The hub of a drone's propeller is a small open cup with windows in its floor, and needs a permanent lid against grit and grass. The hub is glass-filled nylon, 11.2 mm outside and 9 mm inside; its floor lies 1.1 mm below the rim. The windows run out to the cup's wall and take up to a quarter of the floor there, and the rim has two opposite notches, each 5.2 mm wide and 1 mm deep. A 2 mm motor shaft comes up through the middle and ends 1.4 mm above the rim. When the drone is folded, an arm passes 1.7 mm above the rim. The hub turns at up to 10,200 rpm, so the lid must sit true and stay on, but no thrust goes through it. With four on each drone, 160,000 are needed a year.

At 160,000 a year I want no separate fastener and no glue to cure, so I weld the lid on ultrasonically. That calls for the hub's own material, glass-filled nylon.

The lid is a disc as wide as the hub, rising to 1.3 mm above the rim, below the passing arm. A ring spigot of 8.9 mm diameter fits the 9 mm cup with 0.05 mm a side and keeps the lid central, which matters for balance. It is 1 mm long, as deep as the rim's notches, and so closes them from inside.

Under the spigot runs a ridge 0.3 mm high, 0.5 mm wide at its root and 0.1 mm at its tip. The sound energy gathers there, and the ridge melts until the lid's edge sits on the rim, which sets the height. Over the windows it has nothing to melt into, but about three quarters of the ring are enough for a lid that carries no thrust. The melt needs room too: under a spigot that reached the floor, the ridge's section of 0.09 mm², spread under a face 0.9 mm wide, would hold the edge up by about 0.1 mm. So the spigot ends 0.1 mm above the floor, and the melt fills that gap; any excess runs inward, where the cup is empty. The middle hole is 2.2 mm, so the shaft passes without touching. The piece parts at its rim and needs no slides.

The part in CadQuery (millimetres):

```python
"""Hub cap, drawn in the hub's frame: the hub's rim is at z = 6.7, and the cup's floor, the top of the hub's web, at 5.6. Its spigot ends in a ridge, the energy director, which melts into that floor in the weld"""

import cadquery as cq

SHAFT_D = 2
HUB_D = 11.2
HUB_BORE = 9
HUB_TOP = 6.7
CAP_TOP = 8
HUB_WEB = (3.8, 5.6)
CAP_RIDGE = 0.3
MELT_GAP = 0.1  # between the spigot's face and the cup's floor, for the melted ridge

r, bore, spigot, face = HUB_D / 2, SHAFT_D / 2 + 0.1, HUB_BORE / 2 - 0.05, HUB_WEB[1] + MELT_GAP
ridge = [(spigot, face), (spigot - 0.2, face), (spigot - 0.4, face - CAP_RIDGE), (spigot - 0.5, face - CAP_RIDGE), (spigot - 0.7, face), (spigot - 0.9, face)]
crown, rim = (2.6, CAP_TOP), (r, CAP_TOP - 0.5)

profile = (
    cq.Sketch()
    .polygon([(bore, CAP_TOP), crown, rim, (r, HUB_TOP), (spigot, HUB_TOP), *ridge, (spigot - 0.9, HUB_TOP), (bore, HUB_TOP), (bore, CAP_TOP)])
    .vertices(cq.selectors.NearestToPointSelector((*crown, 0)))
    .fillet(8)
    .reset()
    .vertices(cq.selectors.NearestToPointSelector((*rim, 0)))
    .fillet(0.3)
    .reset()
)
cap = cq.Workplane("XZ").placeSketch(profile).revolve(360, (0, 0, 0), (0, 1, 0))

result = cap
```
